Two loose drawers roll on the floor under a guest bed, and something behind them must stop them with their fronts flush and push them along when the bed is pulled out. Measured back from the bed's front edge, the drawers' backs are then at 417 mm, and they reach from 35 to 245 mm above the floor. The bed's end frames are 1920 mm apart and each offers, 70.5 mm above the floor, a bolt for a 15 x 13 mm cam fitting at 434.5 mm, with the cam's axis 34 mm from the frame, and an 8 mm dowel standing out 24 mm at 464.5 mm; allow for a 100 N shove at mid-length, indoors, on 3,000 a year.

The shove is horizontal, so the rail lies flat with its 65 mm width in line with the force. At 65 x 18 mm in pine, 100 N at mid-length bends it 100 × 1920³ / (48 × 9000 × 412,000) = 4 mm. Stood on edge, the same section would be 13 times softer.

Its front edge is the stop. The cam's axis lies 17.5 mm behind that edge and the dowel the same distance in front of the rear edge, so the joint is balanced across the width.

The 18 mm thickness suits the cam fitting: a 15 mm seat, 13.5 mm deep, leaves 4.5 mm below it. The seats open upwards, where a screwdriver reaches them before the bed's deck is laid. An 8 mm bore from each end lets the bolt in, and the dowel beside it keeps the rail from turning. The drawers hide the rail from the front, so the pine stays bare, with its edges eased to 1.5 mm.

The model, in CadQuery:

```python
"""Stop rail. Lies flat between the bed's end frames: it stops the drawers, takes them out with the bed, and ties the frames' feet.

The origin is the rail's centre, 449.5 mm behind the bed's front edge and 70.5 mm above the floor; y points to the back, z up.
"""

import cadquery as cq

MEMBER_W = 65  # posts, stiles and cross rails
EASE = 1.5  # radius on the edges that a hand meets
GLUE_ROOM = 1  # under a tenon, upright or dowel
MATTRESS_L = 1905
WELL_L = MATTRESS_L + 15
LOWER_L = WELL_L
SIDE_T = 18
STOP_W, STOP_T = MEMBER_W, SIDE_T  # the pull-out bed's rail behind the drawers
DOWEL_D, DOWEL_L, DOWEL_PITCH = 8, 35, 30
DOWEL_SHORT = 11  # a dowel's length in the face of a board
CAM_D = 15
CAM_H = 13
CAM_REACH = 34
BOTH = (-1, 1)


def row(count, pitch):
    return [(k - (count - 1) / 2) * pitch for k in range(count)]


END_BORE = DOWEL_L - DOWEL_SHORT + GLUE_ROOM
STOP_CAM_Y, STOP_DOWEL_Y = row(2, DOWEL_PITCH)

rail = (
    cq.Workplane("XY")
    .box(LOWER_L, STOP_W, STOP_T)
    .edges("|X")
    .fillet(EASE)
    .faces(">Z")
    .workplane(origin=(0, 0, 0))
    .pushPoints([(s * (LOWER_L / 2 - CAM_REACH), STOP_CAM_Y) for s in BOTH])
    .hole(CAM_D, CAM_H + 0.5)
)
for s in BOTH:
    end = cq.Workplane("YZ", origin=(s * LOWER_L / 2, 0, 0))
    for y, depth in ((STOP_CAM_Y, CAM_REACH), (STOP_DOWEL_Y, END_BORE)):
        rail = rail.cut(end.moveTo(y, 0).circle(DOWEL_D / 2).extrude(-s * depth))

result = rail
```
